We need the hand-turned half of a swivel that aims a camera under a carriage. Datum: the pivot axis and the top of the carriage's plate.

The plate is 15 mm thick with a 54 mm bore. Below it lies a boss with a 54 mm recess, 5 mm deep. Two M3 screws, opposite each other on a 43 mm circle, pass through a cap (56 mm across, 3.5 thick), your part and into the boss. At 250 N each they must clamp the plate between your part and the boss. A set screw in the boss bears on your part 17.9 mm below the datum.

When slack, the swivel drags with about 0.6 Nm and must move with 15 N of finger push. The fitter wants to point the handle in other directions, in steps of 20 degrees or less. Bearing blocks leave an 80 mm circle free round the axis, and the handle may reach out 65 mm on one side. With the camera at its usual aim, one of the two screws lies 47 degrees anticlockwise from that side, seen from above. Cleanroom air; 60 a year.

The part has to turn smoothly in nylon and then clamp on it, so I mill it from acetal, with journal and shoulder cut in one set-up to keep them square.

The journal is 53.8 mm, 0.2 under the bore, and 19.5 mm long. Plate and recess add up to 20, so it stops 0.5 mm short and the screws squeeze the plate. The shoulder is 77 mm across; its friction face has a mean radius of 32.8 mm, so 500 N at 0.2 holds 3.3 Nm on this side alone.

The handle is 9 mm thick and ends 60 mm from the axis. Pushed at 55 mm, 0.6 Nm takes 11 N. A 5 mm flare joins it to a flat on the ring.

Twenty 3.4 mm holes on the 43 mm circle give steps of 18 degrees and leave 3.3 mm webs. The cap drops into a pocket 56.4 mm wide and 4 deep, so it sits below the surface.

CAD program (build123d, mm):

```python
"""Lever ring."""

from math import cos, radians, sin
from build123d import *

PLATE = 15
JOURNAL, JOURNAL_PLAY, REGISTER = 54, 0.2, 5
DRAW = 0.5
RING_R, RING_T, RING_FLAT, LEVER_D, LEVER_END, LEVER_FLARE, LEVER_TIP = 38.5, 10, 37, 9, 60, 5, 4
CAP_D = 56
CAP_SEAT = 4
INDEX_R = 21.5
INDEX_HOLES = 20
INDEX_START = 137
CLEAR = {2: 2.4, 2.5: 2.9, 3: 3.4, 4: 4.5, 6: 6.6}
UP = (Align.CENTER, Align.CENTER, Align.MIN)
DOWN = (Align.CENTER, Align.CENTER, Align.MAX)
CUT = Mode.SUBTRACT


def polar(radius, angle):
    return radius * cos(radians(angle)), radius * sin(radians(angle))


def shape(*corners):
    """A face from corners (x, y) or (x, y, radius)."""
    with BuildSketch(mode=Mode.PRIVATE) as face:
        Polygon(*[c[:2] for c in corners], align=None)
        for x, y, radius in (c for c in corners if len(c) == 3):
            fillet(face.vertices().sort_by_distance((x, y, 0))[0], radius)
    return face.sketch


def holes(places, way, d, depth, sink=0, pointed=False):
    """Cuts holes from the places along a direction, countersunk at 90 degrees to the diameter sink; a pointed one ends in the drill's cone."""
    with Locations(*[Plane(place, z_dir=way) for place in places]):
        Cylinder(d / 2, depth, align=UP, mode=CUT)
        if sink:
            Cone(sink / 2, d / 2, (sink - d) / 2, align=UP, mode=CUT)
        if pointed:
            with Locations((0, 0, depth)):
                Cone(d / 2, 0, 0.3 * d, align=UP, mode=CUT)


def on_z(points, z):
    return [(x, y, z) for x, y in points]


Y = Vector(0, 1, 0)
Z = Vector(0, 0, 1)
FRONT = Plane.XZ  # offsets run toward -y
INDEX = [polar(INDEX_R, INDEX_START + 360 * k / INDEX_HOLES) for k in range(INDEX_HOLES)]

with BuildPart() as ring:
    Cylinder(RING_R, RING_T, align=UP)
    fillet(ring.edges().sort_by(Axis.Z)[-1], 1.5)
    split(bisect_by=FRONT.offset(-RING_FLAT))
    with BuildPart():
        with BuildSketch(Plane.XY.offset(RING_T / 2)):
            r, foot = LEVER_D / 2, LEVER_D / 2 + LEVER_FLARE + 0.1
            add(shape((0, RING_FLAT - 1), (foot, RING_FLAT - 1), (foot, RING_FLAT), (r, RING_FLAT, LEVER_FLARE), (r, LEVER_END, LEVER_TIP), (0, LEVER_END)))
        revolve(axis=Axis((0, 0, RING_T / 2), Y))
        Box(2 * RING_R, 2 * LEVER_END, RING_T, align=UP, mode=Mode.INTERSECT)
    Cylinder((JOURNAL - JOURNAL_PLAY) / 2, PLATE + REGISTER - DRAW, align=DOWN)
    holes([(0, 0, RING_T)], -Z, CAP_D + 0.4, CAP_SEAT)
    holes(on_z(INDEX, RING_T), -Z, CLEAR[3], RING_T + PLATE + REGISTER)

result = ring.part
```
